A floor scrubber's brush deck hangs from the chassis on two pairs of parallel arms, one pair above the other, so that it stays level as it moves. This is one arm.

- Datum: the chassis pivot. With new brushes the deck's pivot is 151.1 mm behind and 34.65 mm below it; from there the deck moves 20 mm down and 40 mm up.
- Both pivots are 8 mm shoulder screws, 10 mm long, in flanged bushes: 10 mm outside, 9.5 mm long, with a flange 15 x 1 mm.
- A round 12.7 mm bar joins the two arms of a pair. It butts against their inner faces, 50 mm from the chassis pivot.
- The other pair's pivots are 40 mm higher or lower.
- If a brush snags at full thrust, one arm takes up to 2,000 N, pull or push.
- Spray and detergent; 1,200 needed a year.

The two pivots lie √(151.1² + 34.65²) = 155 mm apart, and that sets the length. The rest is a flat bar with round ends, laser cut from 6.35 mm S235.

The width of 22 mm comes from the cross bar: 4.6 mm stay free on each side of it for the weld. It also leaves 6 mm round each bush. At the lowest position the two arms of one side are some 37 mm apart from centre to centre, so 15 mm remain between them.

Strength is no issue. At a bush the section is (22 - 10) x 6.35 = 76 mm², and 2,000 N give 26 MPa. The thickness serves the bushes, which get a seat 6.35 mm long and still end inside the shoulder screw's 10 mm.

A laser-cut hole is too rough for a pressed bush, so both 10 mm seats are reamed.

CAD program (CadQuery, mm):

```python
"""Deck link."""

import cadquery as cq

PLATE = 6.35
LINK = 155
LINK_W = 22
BUSH = (10, 9.5, 15, 1)

link = (
    cq.Workplane("XY")
    .center(LINK / 2, 0)
    .slot2D(LINK + LINK_W, LINK_W)
    .extrude(PLATE / 2, both=True)
)
holes = (
    cq.Workplane("XY")
    .pushPoints([(x, 0) for x in (0, LINK)])
    .circle(BUSH[0] / 2)
    .extrude(PLATE, both=True)
)

result = link.cut(holes)
```
